The foremost hood of a tracked machine stands over an oil tank and a battery, from x 719 to 928 (x forward, y left, z up from the ground), 780 mm wide, its roof at z 1340 and its front end closed by a welded wall. Through the roof come the oil filler's 62 mm cap at (822, 20) and, for service, a return filter at (822, 270) with a flange of 132 × 104 mm and a side spigot that reaches 75 mm back; a 180 mm lid covers it. A battery switch with a 40 mm neck sits on the right at x 780, z 1135, an emergency stop with a 22 mm neck on the left at x 790, z 1285. M6 screws hold each side at x 742, z 632 and x 908, z 580. Latches take the sides up to x 757 at z 710 and 1250. Rain and branches reach it; 120 a year.

Everything that is reached from outside goes through one skin, so I keep it to a single folded U of 3 mm S235, with all openings cut by laser before folding. Dies would not pay at this volume.

The service opening is 146 mm square, centred at x 815. The filter's flange and spigot both pass it, so the whole filter lifts out. Four M5 threads, 160 mm apart, take the lid. The filler's hole is 70 mm and leaves 4 mm round the cap. The switch and the stop button have round holes 0.5 mm over their necks, each on its own side only.

Two columns of slots, 44 × 12 mm, air the bay. They start at x 762, clear of the latches. Of the 17 rows, the upper 13 open above the deck. The sides run down to z 430. The roof's edges are bent to 12 mm inside.

The model, in FreeCAD:

```python
"""Front hood."""

import FreeCAD as App
import Part
from FreeCAD import Vector

SIDES = (-1, 1)  # right, left
CLEAR = {3: 3.2, 5: 5.5, 6: 6.6, 8: 9, 10: 11, 12: 13.5, 14: 16, 16: 17.5, 20: 22}  # clearance holes
deck_z = 610
deck_t = 8
tab_hole_z = 22
skin_t = 3
roof_z = 1340
roof_r = 12
hood_bottom = deck_z - deck_t
front_hood_x, front_hood_y, front_hood_bottom = (719, 928), 390, 430
vent_height = 12
vent_pitch = 30
front_vents_x, front_vent_width, front_vent_top, front_vent_rows = (784, 873), 44, 990, 17
SIDE_SCREWS = {"rear": (-225,), "cooler": (0,), "engine": (200, 500), "front": (742,)}
corner_bolt_x = 908
isolator_at, isolator_thread, stop_button_at = (780, 1135), 40, (790, 1285)
hatch_x = 815
hatch_hole = 146
hatch_screws = 160
oil_tank_at = (822, 140)
return_filter_at = (0, 130)
oil_filler_at = (0, -120)


def block(half, top, r):
    """A block as long as the hood, with its two top edges rounded."""
    x0, x1 = front_hood_x
    box = Part.makeBox(x1 - x0, 2 * half, top - front_hood_bottom, Vector(x0, -half, front_hood_bottom))
    edges = [e for e in box.Edges
             if abs(e.CenterOfMass.z - top) < 1e-6 and abs(abs(e.CenterOfMass.y) - half) < 1e-6]
    return box.makeFillet(r, edges)


def side_holes(places, d, y0, y1):
    """Cylinders along y at places (x, z)."""
    return [Part.makeCylinder(d / 2, y1 - y0, Vector(x, y0, z), Vector(0, 1, 0)) for x, z in places]


def roof_holes(places, d):
    """Cylinders through the roof at places (x, y)."""
    return [Part.makeCylinder(d / 2, skin_t + 2, Vector(x, y, roof_z - skin_t - 1)) for x, y in places]


def window(at, width, height, r):
    """A rounded rectangle through the roof."""
    z0, depth = roof_z - skin_t - 1, skin_t + 2
    box = Part.makeBox(width, height, depth, Vector(at[0] - width / 2, at[1] - height / 2, z0))
    return box.makeFillet(r, [e for e in box.Edges if abs(e.CenterOfMass.z - z0 - depth / 2) < 1e-6])


def slot(x, z, width, height, y0, y1):
    """A slot lying along x, cut from y0 to y1."""
    r = height / 2
    a = width / 2 - r
    wire = Part.Wire([
        Part.LineSegment(Vector(x - a, y0, z - r), Vector(x + a, y0, z - r)).toShape(),
        Part.Arc(Vector(x + a, y0, z - r), Vector(x + a + r, y0, z), Vector(x + a, y0, z + r)).toShape(),
        Part.LineSegment(Vector(x + a, y0, z + r), Vector(x - a, y0, z + r)).toShape(),
        Part.Arc(Vector(x - a, y0, z + r), Vector(x - a - r, y0, z), Vector(x - a, y0, z - r)).toShape(),
    ])
    return Part.Face(wire).extrude(Vector(0, y1 - y0, 0))


def vents(columns, width, top, rows, y0, y1):
    return [slot(x, top - k * vent_pitch, width, vent_height, y0, y1) for x in columns for k in range(rows)]


def on_tank(at, places):
    return [(at[0] + x, at[1] + y) for x, y in places]


side_screw_z, corner_bolt_at = deck_z + tab_hole_z, (corner_bolt_x, hood_bottom - tab_hole_z)
hatch_at, hatch_screw_places = (hatch_x, oil_tank_at[1] + return_filter_at[1]), [(a * hatch_screws / 2, b * hatch_screws / 2) for a in SIDES for b in SIDES]


def make_front_hood():
    half = front_hood_y
    beyond = half + 1
    hood = block(half, roof_z, roof_r + skin_t).cut(block(half - skin_t, roof_z - skin_t, roof_r))

    cuts = vents(front_vents_x, front_vent_width, front_vent_top, front_vent_rows, -beyond, beyond)
    cuts += side_holes([(x, side_screw_z) for x in SIDE_SCREWS["front"]] + [corner_bolt_at], CLEAR[6], -beyond, beyond)
    cuts += side_holes([isolator_at], isolator_thread + 0.5, -beyond, 0)
    cuts += side_holes([stop_button_at], 22.5, 0, beyond)

    # oil filler and return filter
    cuts += roof_holes(on_tank(oil_tank_at, [oil_filler_at]), 70)
    cuts.append(window(hatch_at, hatch_hole, hatch_hole, 20))
    cuts += roof_holes(on_tank(hatch_at, hatch_screw_places), 5)
    return hood.cut(cuts)


result = make_front_hood()
Part.show(result)
```
